A navigation light sits on the outer side of each rotor pod. We need its window, 100 a year.

Datum: the front face of the lamp housing's round rim, which is 34 mm across. Behind it is a recess 28 mm wide and 5 mm deep. A board 26 mm across and 1.6 mm thick lies on the recess's floor. Its white diodes stay within a 20 mm circle, stand up to 2 mm high and must not be touched.

The window closes the recess against rain and salt spray, for good. It should shed water, stay within the rim's width and stand out no more than 15 mm. The lamp gives off only 0.6 W. Sunlight must not turn the window yellow.

Acrylic stays clear in sunlight, and 0.6 W will not soften it. At 100 a year I turn the window from rod and polish it; a mould would not pay.

A spigot 27.6 mm across and 3 mm long centres the dome in the 28 mm recess, with 0.2 mm all round for glue. It ends 0.4 mm above the board. The dome is 30 mm wide, so its shoulder rests on the rim and stays 2 mm inside the rim's edge. From a 1 mm upright edge it rises as part of a sphere of 17 mm radius to 10 mm, so water runs off.

A pocket 23 mm wide and 4.5 mm deep is milled into the back. It leaves the diodes 4.9 mm of height above the board. Sideways, the board can lie 1 mm off centre in the recess and the dome 0.2 mm the other way, so a diode can reach 11.2 mm from the dome's axis. The wall of a 22 mm pocket, at 11 mm, would touch it; the 23 mm pocket clears the diodes by 0.3 mm and leaves the spigot a 2.3 mm wall. The window is clear and not frosted, so the diodes will show as separate dots.

The part in FreeCAD (millimetres):

```python
"""Light dome."""

import FreeCAD as App
import Part
from FreeCAD import Vector

BOND = 0.2  # glue line
LIGHT_BORE = 28
DOME_D, DOME_H, DOME_SPIGOT, DOME_ROOM = 30, 10, 3, (23, 4.5)  # the room clears the diodes with board and dome off centre
DOME_SPHERE = ((DOME_D / 2) ** 2 + (DOME_H - 1) ** 2) / (2 * (DOME_H - 1))

dome = Part.makeCylinder(DOME_D / 2, 2 * DOME_H)
dome = dome.common(Part.makeSphere(DOME_SPHERE, Vector(0, 0, DOME_H - DOME_SPHERE)))

spigot = Part.makeCylinder(LIGHT_BORE / 2 - BOND, DOME_SPIGOT, Vector(0, 0, -DOME_SPIGOT))
room = Part.makeCylinder(DOME_ROOM[0] / 2, DOME_ROOM[1], Vector(0, 0, -DOME_SPIGOT))
dome = dome.fuse(spigot).cut(room).removeSplitter()

result = dome
Part.show(result)
```
